Design the front third of a patrol robot's top skin, 400 a year. It keeps out dust and holds a connector panel; payload stands elsewhere.

x runs forward from the hip axis, y across, z up from the lower shell's rim, in mm. The rim is 112 to each side at the nose (x = 250), 164 at x = 131, with these corners rounded by 16 and 80, and ends at the hip wells, x = 82. Screw bosses for 2.9 mm thread-forming screws end at z = 0, at (228, ±87) and (126, ±146). Behind lies a centre cover, 2.5 thick, its top at z = 24 in the middle and 20 at y = ±135. Its edge runs across at x = 152 as far as y = ±102, then slants back to (60, ±141); it must lie flush and be supported. A skirt under it, at x = 81, shuts off the hip wells as far as y = ±128. The panel, 36.2 x 95.2 x 1.5, is centred at x = 189 with its underside at z = 10 and screwed at (200, ±41). Its sockets fill up to 31 x 54 beneath it. Plugs are pulled by hand; the largest, a D-sub, has a hood 16 wide, centred at x = 180, with its top at z = 30.5.

A closed, shaped skin at 400 a year pays for a mould, so this is PC-ABS with 2.5 mm walls, and with 0.6° of draft on its outer wall, well and bosses.

The top starts flush with the centre cover and slopes from z = 24 at x = 152 to 4 at the nose. Under the cover's edge runs a ledge, 1.8 mm thick and reaching 6 mm inward, with a 0.3 mm gap at the seam. Its root makes the skin 4.5 mm thick, and so reaches only 2.5 mm outward; a root that reached 6 mm, as the ledge does inward, would leave a sink mark along the seam.

The panel lies in a well of 37 x 96 mm. A window of 33 x 72 in its floor lets the sockets through; the floor left at both ends carries the panel's screws in 8 mm deep bosses. A round scallop of Ø30 breaks the well's rear wall. It leaves only 7 mm behind the D-sub plug's hood, too little for a finger; but the hood stands more than 10 mm over the skin, and is gripped there, front and back.

The four screws go in from above. Their heads sit in sunk seats, 2.5 mm over the rim, so the screws clamp a short, stiff column instead of bending the skin. Short end walls stand in the corners toward the hip wells. The cover's skirt ends at y = ±128, and its edge crosses these walls at ±132; walls that began at that edge would leave a slot of 4 x 17 mm on each side for dust. So they run in to y = ±126, up to 0.2 mm under the cover, and overlap the skirt by 2 mm, less than 1 mm in front of it.

The model, in CadQuery:

```python
"""Front deck. Here z = 0 lies on the hip axes, 91 below the shell's rim, from which the brief measures."""

import math
import cadquery as cq

PILOT_SMALL = 2.3  # for the thread-forming screws 2.9
WALL = 2.5
DRAFT = 0.6


def both(*points):
    """The points and their mirror images across y = 0."""
    return [(x, side * y) for x, y in points for side in (-1, 1)]


def closed(half):
    """The whole outline from its half at y >= 0."""
    return [*half, *[(x, -y, *rest) for x, y, *rest in reversed(half) if y]]


RIM_Z = 91
DECK_Z = 115
HALF_WIDTH = 164
NOSE_X = 250
SHELL_X = 82
FRONT_PLAN = [(NOSE_X, 112, 16), (131, HALF_WIDTH, 80)]
REAR_PLAN = [(-204, HALF_WIDTH, 40), (-265, 106, 25), (-269, 0, 300)]
RECESS = [(SHELL_X, 200, 0), (SHELL_X, 160, 10), (75, 134, 10), (58, 97, 10), (-55, 97, 10), (-68, 125, 10), (-SHELL_X, 160, 10), (-SHELL_X, 200, 0)]
SEAM = [(152, 102), (60, 141), (-50, 141), (-152, 102)]
SEAM_GAP = 0.3
DECK_BLEND = 24
FLAT_HALF = 39
DECK_FACETS = [  # three points on each, on the left side
    [(0, 0, DECK_Z), (50, 0, DECK_Z), (0, 50, DECK_Z)],
    [(0, FLAT_HALF, DECK_Z), (50, FLAT_HALF, DECK_Z), (0, 135, 111)],
    [(152, 0, DECK_Z), (152, 50, DECK_Z), (NOSE_X, 0, 95)],
    [(-170, 0, DECK_Z), (-170, 50, DECK_Z), (-269, 0, 95)],
    [(0, 135, 111), (50, 135, 111), (0, HALF_WIDTH, 92.5)],
    [(NOSE_X, 112, 92.5), (131, HALF_WIDTH, 92.5), (150, 103, 112.5)],
    [(-265, 106, 92.5), (-204, HALF_WIDTH, 92.5), (-186, 135, 111)]]
FRONT_DECK_SCREWS = both((228, 87), (126, 146))
DECK_SEAT = RIM_Z + 2.5
PORT_X = 189
PORT = (37, 96)
PORT_Z = 101
PORT_SCREWS, PORT_SCALLOP, PORT_SCALLOP_D = both((200, 41)), [(PORT_X - 9, 0)], 30
DECK_SEAT_D, DECK_LEDGE, DECK_LEDGE_X = (10, 7), (6, 2), 90  # a sunk seat's outside and inside; the ledge under the centre cover: width, depth, and where it begins
DECK_LEDGE_DEPTH = WALL + DECK_LEDGE[1]
END_WALL = (128, 64)


def rounded(corners, z=0.0):
    """A closed outline from corners (x, y) or (x, y, radius)."""
    ends = []
    for before, corner, after in zip([corners[-1], *corners], corners, [*corners[1:], corners[0]]):
        here, radius = cq.Vector(*corner[:2]), corner[2] if len(corner) > 2 else 0
        back, on = ((cq.Vector(*other[:2]) - here).normalized() for other in (before, after))
        half = back.getAngle(on) / 2
        leg, rise = radius / math.tan(half), radius / math.sin(half) - radius
        ends.append((here + back * leg, here + (back + on).normalized() * rise if radius else None, here + on * leg))
    first = ends[-1][2]
    outline = cq.Workplane("XY", origin=(0, 0, z)).moveTo(first.x, first.y)
    for start, middle, end in ends:
        outline = outline.lineTo(start.x, start.y)
        if middle is not None:
            outline = outline.threePointArc((middle.x, middle.y), (end.x, end.y))
    return outline.close()


def inset(corners, by):
    """The corners of an anticlockwise outline, moved inward."""
    moved = []
    for before, corner, after in zip([corners[-1], *corners], corners, [*corners[1:], corners[0]]):
        here = cq.Vector(*corner[:2])
        coming = (here - cq.Vector(*before[:2])).normalized()
        going = (cq.Vector(*after[:2]) - here).normalized()
        inward = cq.Vector(-coming.y - going.y, coming.x + going.x) * (1 / (1 + coming.dot(going)))
        place = here + inward * by
        radius = corner[2] if len(corner) > 2 else 0
        moved.append((place.x, place.y, max(radius - math.copysign(1, coming.cross(going).z) * by, 0.5) if radius else 0))
    return moved


def prism(corners, z0, z1):
    """Extrudes an outline from one height to another."""
    return rounded(corners, z0).extrude(z1 - z0)


def taper(height, angle=DRAFT):
    """What the draft takes off a side over a height."""
    return abs(height) * math.tan(math.radians(angle))


def drafted(corners, z0, z1, way=1):
    """Extrudes an anticlockwise outline from z0, narrowing (way 1) or widening (-1) by the draft."""
    wires = [rounded(corners, z0).val(), rounded(inset(corners, way * taper(z1 - z0)), z1).val()]
    return cq.Workplane(obj=cq.Solid.makeLoft(wires, True))


def cones(places, diameter, z0, z1):
    """Round bosses or pockets that have their diameter at z0, and widen by the draft."""
    cone = cq.Solid.makeCone(diameter / 2, diameter / 2 + taper(z1 - z0), z1 - z0)
    return (
        cq.Workplane("XY", origin=(0, 0, z0))
        .pushPoints(places)
        .eachpoint(lambda place: cone.moved(place), True, combine=True)
    )


def box_outline(length, width, radius=0.0, centre=(0, 0)):
    return [(centre[0] + a * length / 2, centre[1] + b * width / 2, radius) for a, b in ((1, -1), (1, 1), (-1, 1), (-1, -1))]


def holes(places, diameter, z0, z1):
    return cq.Workplane("XY", origin=(0, 0, z0)).pushPoints(places).circle(diameter / 2).extrude(z1 - z0)


def facet(points, inside):
    """The plane through three points, facing away from a point inside."""
    a, b, c = (cq.Vector(*point) for point in points)
    normal = (b - a).cross(c - a)
    return cq.Plane(origin=a, normal=normal if normal.dot(a - inside) > 0 else normal * -1)


def faceted(facets, corner, size, blend, wall=0.0):
    """A block cut by facets, each also mirrored across y = 0, with all edges blended; with wall, the room inside it."""
    middle = cq.Vector(*corner) + cq.Vector(*size) * 0.5
    block = cq.Workplane("XY").box(*size).translate(middle)
    for points in facets:
        planes = [facet([(x, side * y, z) for x, y, z in points], middle) for side in (1, -1)]
        for plane in planes[:1] if abs(planes[0].zDir.y) < 1e-6 else planes:
            block = block.cut(cq.Workplane(plane).workplane(offset=-blend).rect(2000, 2000).extrude(1000))
    shells = block.solids().val().shell([], blend - wall).Shells()
    outer = max(shells, key=lambda shell: shell.BoundingBox().DiagonalLength)
    return cq.Workplane(obj=cq.Solid.makeSolid(outer))


def rim_outline():
    return closed([*FRONT_PLAN, *REAR_PLAN])


def deck_facets(wall):
    """The deck as one faceted body, or with a wall the room under it."""
    return faceted(DECK_FACETS, (-300, -200, 30), (600, 400, 100), DECK_BLEND, wall)


def deck_skin(wall):
    """The same within the rim, and less the recesses over the hips."""
    skin = deck_facets(wall).intersect(drafted(inset(rim_outline(), wall), RIM_Z - wall, DECK_Z + 1))
    for outline in (RECESS[::-1], [(x, -y, radius) for x, y, radius in RECESS]):
        skin = skin.cut(prism(inset(outline, wall), RIM_Z - 10, DECK_Z + 1))
    return skin


def port_outline():
    return box_outline(*PORT, 5, (PORT_X, 0))


seam = closed(SEAM)
within = deck_skin(0.5)

ledge = (
    deck_facets(1)
    .cut(deck_facets(DECK_LEDGE_DEPTH))
    .intersect(prism(inset(seam, -WALL), RIM_Z + 8, DECK_Z))  # a wider root would leave a sink mark
    .cut(prism(inset(seam, DECK_LEDGE[0]), RIM_Z, DECK_Z))
    .intersect(prism(box_outline(200, 400, 0, (DECK_LEDGE_X + 100, 0)), RIM_Z, DECK_Z))
)

rebate = prism(inset(seam, -SEAM_GAP), RIM_Z, DECK_Z + 1).cut(deck_facets(WALL + 0.2))

seats = cones(FRONT_DECK_SCREWS, DECK_SEAT_D[0], RIM_Z, DECK_Z)
for side in (-1, 1):
    # the end walls overlap the skirt of the centre cover by 2
    seats = seats.union(drafted(box_outline(WALL - 0.5, 34, 0, (SHELL_X + WALL / 2, side * (END_WALL[0] + 15))), RIM_Z, DECK_Z, -1))
seats = seats.intersect(within)

well = (
    drafted(inset(port_outline(), -WALL), PORT_Z - WALL, DECK_Z, -1)
    .union(cones(PORT_SCALLOP, PORT_SCALLOP_D + 2 * WALL, PORT_Z + 0.5, DECK_Z))
    .union(cones(PORT_SCREWS, 6, PORT_Z - 8, PORT_Z))
    .intersect(within)
)

deck = (
    deck_skin(0)
    .cut(deck_skin(WALL))
    .intersect(prism(box_outline(300, 400, 0, (150, 0)), RIM_Z, DECK_Z + 1))
    .union(ledge)
    .union(seats)
    .cut(rebate)  # also keeps the end walls clear of the cover
    .cut(holes(FRONT_DECK_SCREWS, 3.2, RIM_Z, DECK_Z))
    .cut(cones(FRONT_DECK_SCREWS, DECK_SEAT_D[1], DECK_SEAT, DECK_Z))
    .union(well)
    .cut(drafted(port_outline(), PORT_Z, DECK_Z + 1, -1))
    .cut(cones(PORT_SCALLOP, PORT_SCALLOP_D, PORT_Z + 3, DECK_Z + 1))  # 7 mm of room behind the D-sub plug
    .cut(prism(box_outline(PORT[0] - 4, PORT[1] - 24, 3, (PORT_X, 0)), RIM_Z, PORT_Z))
    .cut(holes(PORT_SCREWS, PILOT_SMALL, RIM_Z, PORT_Z))
)

result = deck
```
